The pilot of a spraying drone reads its heading from lights at the arm tips. This part covers one light and closes the end of the arm's tube clamp.

Interfaces, from the centre of the clamp's end face:
- The clamp's end is a ring, 41 mm outside and 35 mm inside. Its top is a flat flange 44 mm wide, from 15.5 to 19.5 mm above the centre. An ear 12 mm wide hangs from it to 21 mm below the centre, and a 2 mm slit runs up through ear and ring.
- Two 2.2 mm tapping screws come in through the ring from left and right, 4 mm behind the face.
- The light's circuit board is 26 mm across with two flats, left and right, 20.2 mm apart; it is 1.6 mm thick, and held by two 2.2 mm tapping screws 9 mm above and below the centre. Its plug and leads come from behind.

It must pass light outward and to the sides, survive knocks in transport, and not hold water after hosing; the board is coated. 12,000 a year.

Clear, tough and made by the thousand points to injection-moulded polycarbonate. The cup is 19 mm deep with a 2 mm wall, which thins to 1.6 mm behind the facets. It starts flush with the clamp's ring at 41 mm, though at the top it stands 1 mm above the clamp's flat, and its end is cut back by sixteen sloping facets, so light leaves sideways as well as forward.

Two lugs reach 7.5 mm into the clamp's 35 mm bore and centre the lens. The side screws bite into 1.9 mm holes in them. Those holes lie across the mould's opening direction, so two small slides core them. Everything else draws straight.

Two posts inside carry the board 8 mm in front of the clamp's face, with 1.9 mm holes for its screws. The board goes in from the open mouth, before the lens is fitted.

Inside, the cup widens slightly towards its mouth, so water runs back and out through the clamp's slit. A hollow tab hangs to 32 mm below the centre; its mouth lies below the clamp's ear and stays open.

The model, in FreeCAD:

```python
"""Tip lens. Its mouth is at z = 0, and its tab points to -y."""

from math import cos, radians, sin, tan
import FreeCAD as App
import Part
from FreeCAD import Vector

TUBE_D = 35
CLAMP_D = 41
CLAMP_HALF = 40
EAR_Z = -32
LENS_SCREW_X = 36
LAMP_L = 19
LAMP_WALL = 2
LAMP_BOARD_Z = 8
LAMP_POST = 9
LAMP_LUG_R = 11
LAMP_FACETS, LAMP_EYE_D = 16, 15
X = Vector(1, 0, 0)
Z = Vector(0, 0, 1)


def lean(height, degrees):
    return height * tan(radians(degrees))


def polar(r, degrees):
    return r * cos(radians(degrees)), r * sin(radians(degrees))


def polygon(points, z):
    return Part.makePolygon([Vector(x, y, z) for x, y in points + points[:1]])


def oblong(x0, x1, y0, y1, z, corner=0, less=0):
    """A rectangle with round corners, drawn in by `less` all round."""
    x0, x1, y0, y1 = x0 + less, x1 - less, y0 + less, y1 - less
    if not corner:
        return polygon([(x0, y0), (x1, y0), (x1, y1), (x0, y1)], z)
    r = corner - less
    arcs = [
        Part.makeCircle(r, Vector(x0 + r, y0 + r, z), Z, 180, 270),
        Part.makeCircle(r, Vector(x1 - r, y0 + r, z), Z, 270, 360),
        Part.makeCircle(r, Vector(x1 - r, y1 - r, z), Z, 0, 90),
        Part.makeCircle(r, Vector(x0 + r, y1 - r, z), Z, 90, 180),
    ]
    edges = []
    for a, b in zip(arcs, arcs[1:] + arcs[:1]):
        edges += [a, Part.makeLine(a.valueAt(a.LastParameter), b.valueAt(b.FirstParameter))]
    return Part.Wire(edges)


def tapered(r, sides, *steps):
    """A regular prism through (z, inset) steps."""
    wires = []
    for z, by in steps:
        corner_r = r - by / cos(radians(180 / sides))
        wires.append(polygon([polar(corner_r, 360 * (k + 0.5) / sides) for k in range(sides)], z))
    return Part.makeLoft(wires, True, True)


def pad(x0, x1, y0, y1, z0, z1, corner=0, draft=1):
    """A block that narrows from z0 to z1."""
    return Part.makeLoft([oblong(x0, x1, y0, y1, z0, corner), oblong(x0, x1, y0, y1, z1, corner, lean(abs(z1 - z0), draft))], True, True)


def boss(at, way, d, length, draft):
    """A round that starts d across and narrows along its way."""
    return Part.makeCone(d / 2, d / 2 - lean(length, draft), length, Vector(*at), way)


def bore(at, way, d, length):
    return Part.makeCylinder(d / 2, length, Vector(*at), way)


def turned(profile):
    """Revolves (radius, z) points about z."""
    wire = Part.makePolygon([Vector(x, 0, z) for x, z in profile + profile[:1]])
    return Part.Face(wire).revolve(Vector(0, 0, 0), Z, 360)


r, w = CLAMP_D / 2, LAMP_WALL
room = turned([(0, 0), (r - w, 0), (r - w - 0.6, LAMP_L - 8), (11.9, LAMP_L - w), (0, LAMP_L - w)])
room = room.fuse(pad(-6, 6, EAR_Z + w, -r - 0.5, 0, 9, 1.5, 2))

# The lug is on the -x side, clear of the seam of the turned faces
lug = turned([(LAMP_LUG_R, -7.5), (TUBE_D / 2 - 0.3, -7.5), (TUBE_D / 2 - 0.05, 0), (r - 1, 0), (r - 1.7, LAMP_L - 7.5), (13.1, LAMP_L - 2), (LAMP_LUG_R - 0.3, LAMP_L - 2)])
lug = lug.common(pad(-25, -9, -3, 3, LAMP_L, -8))

lens = turned([(0, 0), (r, 0), (r - 0.9, LAMP_L), (0, LAMP_L)])
lens = lens.common(tapered(12.8, LAMP_FACETS, (LAMP_L + 0.1, 0.1), (-1, -LAMP_L)))
lens = lens.fuse(boss((0, 0, LAMP_L), Z, LAMP_EYE_D, 0.6, 45))
lens = lens.fuse(pad(-8, 8, EAR_Z, -r + 4, 0, 11, 3, 3))
lens = lens.cut(room)
for angle in (0, 180):
    lens = lens.fuse(lug.rotated(Vector(0, 0, 0), Z, angle))
for side in (-1, 1):
    lens = lens.fuse(boss((0, side * LAMP_POST, LAMP_BOARD_Z), Z, 4.6, LAMP_L - 1 - LAMP_BOARD_Z, -1))
    lens = lens.cut(bore((0, side * LAMP_POST, LAMP_BOARD_Z), Z, 1.9, 6))
    lens = lens.cut(bore((0, 0, LENS_SCREW_X - CLAMP_HALF), X * side, 1.9, 20))

result = lens.removeSplitter()
Part.show(result)
```
